Front half of the casing round a floor robot's suction fan. It leads air into the impeller's eye and lets it out toward vents on both sides. Datum: the fan's axis and this piece's front face; z rearward; x right and y up as seen from behind; mm.

- Front: a foam ring, 28 inside and 38 outside, seals on the face.
- Impeller: 55 across, counter-clockwise from behind, 12,000 rpm. Its front ring is 56.6 across, from z 2.5 to 4.3, with a 26.8 eye.
- Back plate: closes at z 15; screw holes at (39.5, 1), (−39.5, −1), (19, 28), (−19, −28).
- Room: 30.7 above the axis, 31.1 below, 50 to each side.
- With the dust bin out, a 12 mm finger can reach the front and must not touch the impeller.
- 100,000 a year.

Height is scarce and width is not, so the casing is 61 mm high and 84 mm wide with 20 mm corners. Over the impeller the wall passes with about half a millimetre. Toward the sides the room widens, and two opposite corners are cut open. Each half turn of the impeller thus fills its own outlet, and one fan feeds both vents.

Air that leaks from the rim back into the eye is lost suction. A nozzle, 24 mm inside and 26 mm outside, therefore reaches to z 3.2 inside the ring's eye, with 0.4 mm all round.

Four level bars, 1.2 mm wide, guard the inlet, and an upright one, 1.6 mm wide, ties them. Two crossed bars of 1.6 mm would let a 9 mm circle pass. They would stop a rigid, round 12 mm fingertip about 2 mm in, but a real finger is soft and tapers, and the blades begin only 3.7 mm behind the face, so it could touch them. So close to the blades an opening may be 4 mm wide at most (ISO 13857). The level bars, at y ±2.5 and ±7.5, leave slots 3.8 mm wide, and 3.9 mm at top and bottom, which keeps a little room for the moulding's tolerance. This costs some air: the bars cover 29% of the nozzle's opening, where two crossed ones would cover 16%.

It is ABS with 1.6 mm walls. Outlets, screw bosses and nozzle all lie along the tool's opening, so it needs no side cores.

The part in CadQuery (millimetres):

```python
"""Fan housing. The air comes in at the middle and leaves by two opposite corners; in the impeller's direction the room round it widens toward each."""

import math
import cadquery as cq

SIDES = (1, -1)  # right, left as seen from behind
DRAFT = 0.6
SMALL_PILOT = 1.7
SMALL_BOSS = 4.6
AIR_PORT_D = 28
FAN_SIZE, FAN_CORNER, FAN_DEPTH = (84, 61), 20, 15
FAN_EARS = [(39.5, 1), (-39.5, -1), (19, 28), (-19, -28)]
BLADE_Z = (3.7, 10.7)
NOZZLE_R = (12, 13)


def lean(height):
    """How far a drafted face moves over that height."""
    return height * math.tan(math.radians(DRAFT))


def pegs(places, d, z0, z1, draft=DRAFT):
    """Round posts of diameter d at z0 that narrow toward z1."""
    high = abs(z1 - z0)
    tip = d / 2 - high * math.tan(math.radians(draft))
    plane = cq.Plane(origin=(0, 0, z0), xDir=(0.6, 0.8, 0), normal=(0, 0, z1 - z0))
    peg = cq.Solid.makeCone(d / 2, tip, high).moved(cq.Location(plane))
    return cq.Workplane("XY").pushPoints(places).eachpoint(lambda loc: peg.moved(loc))


def pilots(places, d, z0, z1):
    """Cored holes for tapping screws; they have that size 4 mm in."""
    return pegs(places, d + lean(8), z0, z1)


def lead_ins(places, d, z, way, size=0.3):
    """Chamfers the mouths of holes that run from z along way."""
    return pegs(places, d + 2 * size, z, z + way * (size + 0.1), 45)


def fan_block(grow, z1):
    """The outline, drafted from the open rim down to z1."""
    outline = (
        cq.Sketch()
        .rect(FAN_SIZE[1] + 2 * grow, FAN_SIZE[0] + 2 * grow)
        .vertices()
        .fillet(FAN_CORNER + grow)
    )
    # YX looks down: its x runs along y, its y along x
    return (
        cq.Workplane("YX", origin=(0, 0, FAN_DEPTH))
        .placeSketch(outline)
        .extrude(FAN_DEPTH - z1, taper=DRAFT)
    )


def fan_outlets():
    (x1, y1), _, (x0, y0), _ = FAN_EARS
    x1, y0 = x1 + 9, y0 + 9
    return (
        cq.Workplane("YX", origin=(0, 0, FAN_DEPTH + 1))
        .pushPoints([(side * (y0 + y1) / 2, side * (x0 + x1) / 2) for side in SIDES])
        .rect(y0 - y1, x1 - x0)
        .extrude(FAN_DEPTH + 1 - 1.6, taper=DRAFT)
    )


level_bars = cq.Workplane("XY").rarray(1, 5, 1, 4).rect(AIR_PORT_D, 1.2).extrude(1.6)
upright_bar = cq.Workplane("XY").rect(1.6, AIR_PORT_D).extrude(1.6)

housing = (
    fan_block(0, 0)
    .cut(fan_block(-1.6, 1.6))
    .cut(fan_outlets())
    .union(pegs(FAN_EARS, SMALL_BOSS + 0.2, 1, FAN_DEPTH))
    .cut(pilots(FAN_EARS, SMALL_PILOT, FAN_DEPTH, 2))
    .union(pegs([(0, 0)], 2 * NOZZLE_R[1], 1, BLADE_Z[0] - 0.5))
    .cut(cq.Workplane("XY").circle(NOZZLE_R[0]).extrude(BLADE_Z[0]))
    .cut(lead_ins([(0, 0)], 2 * NOZZLE_R[0], 0, 1, 0.6))
    .union(level_bars.union(upright_bar))  # slots under 4 mm keep a finger off the blades when the bin is away
)

result = housing
```
